- Closes the top of an earthed steel chassis in a desktop tape drive, and the gap above the drive in its front, so that cooling air goes through the drive.
- Datum: chassis top z 0, its front face y 0, centreline x 0. The chassis is 210 wide and 274.5 long.
- M3 nuts under the chassis's lips: x ±97 at y 27, 97, 166 and 236; y 267 at x −75, −10 and 55.
- Four bosses of the plastic shell, 10.5 across, bear on its top at z 1, over the nuts at y 27 and 236. A stacked unit puts 10 N on each.
- The chassis's front is full height only left of x −49.4. The drive's top lies at z −9.4, from x −49 to 97.
- An earthing spring strip, x −41 to 88, is welded to an upright face at y 1, 4 to 8 mm above the drive.
- Dry office air; must conduct to the chassis. 10,000 a year.

The lid has to carry earth current, take a weld and lie flat under the shell's bosses. I use 1 mm galvanised steel, DX51D: it fills the space below the bosses exactly and needs no later plating. A compound die cuts outline and holes in one stroke, so the eleven holes keep their pitch; one bend follows.

The holes are 3.4 for M3 screws, which leaves 0.2 mm all round to find the nuts. The four under the bosses take the shell's own screws, so the stacking load goes straight into the chassis's lips.

At the front, a flange from x −49 to 102 reaches 8.4 mm below the lid's underside and stops 1 mm above the drive. It shuts the gap and gives the spring strip its upright face. Left of it the chassis wall is already full height, so the sheet simply runs on flat over it. A 2.3 mm gap separates the flat tongue from the flange, so the bend doesn't tear the sheet.

The part in CadQuery (millimetres):

```python
"""Lid. Drawn in the whole product's coordinates: the chassis's top lies at z 69 and its front face at y 16."""

import cadquery as cq

CASE_L = 295
WINDOW_X = (-51.3, 100.3)
PAD_Y = 43, CASE_L - 43
CASE_SCREW_X = 97
CASE_SCREWS = [(s * CASE_SCREW_X, y) for y in PAD_Y for s in (-1, 1)]
T = 1
BOX_X = 105
BOX_Y = (16, 290.5)
BOX_Z = (13.3, 69)
EMBOSS = 4
FLOOR = BOX_Z[0] + T
BOND_SCREWS, SEAM_SCREWS = [(x, BOX_Y[1] - 7.5) for x in (-75, -10, 55)], [(s * CASE_SCREW_X, y) for y in (113, 182) for s in (-1, 1)]
DRIVE = (-49, 1, FLOOR + EMBOSS)
DRIVE_H = 41.3


def slab(x, y, z, r):
    return (
        cq.Workplane("XY", origin=(x[0], y[0], z[0]))
        .box(x[1] - x[0], y[1] - y[0], z[1] - z[0], centered=False)
        .edges("|Z")
        .fillet(r)
    )


def folded(x, y, z, t=T):
    """Sheet with a flange down its front, bent to the inner radius t."""
    middle = (x[0] + x[1]) / 2
    return (
        cq.Workplane("YZ", origin=(x[0], 0, 0))
        .polyline([
            (y[0], z[0]),
            (y[0] + t, z[0]),
            (y[0] + t, z[1] - t),
            (y[1], z[1] - t),
            (y[1], z[1]),
            (y[0], z[1]),
        ])
        .close()
        .extrude(x[1] - x[0])
        .edges(cq.selectors.NearestToPointSelector((middle, y[0], z[1])))
        .fillet(2 * t)
        .edges(cq.selectors.NearestToPointSelector((middle, y[0] + t, z[1] - t)))
        .fillet(t)
    )


top = (BOX_Z[1], BOX_Z[1] + T)
lid = (
    slab((-BOX_X, BOX_X), (BOX_Y[0] + 3, BOX_Y[1]), top, r=2)
    .union(slab((-BOX_X, WINDOW_X[0]), (BOX_Y[0], BOX_Y[0] + 9), top, r=2))
    .union(folded((DRIVE[0], BOX_X - 3), (BOX_Y[0], BOX_Y[0] + 9 + T / 2), (DRIVE[2] + DRIVE_H + 1, top[1])))
)
lid = (
    lid.faces(">Z")
    .workplane(origin=(0, 0, 0))
    .pushPoints(CASE_SCREWS + BOND_SCREWS + SEAM_SCREWS)
    .hole(3.4)
)

result = lid
```
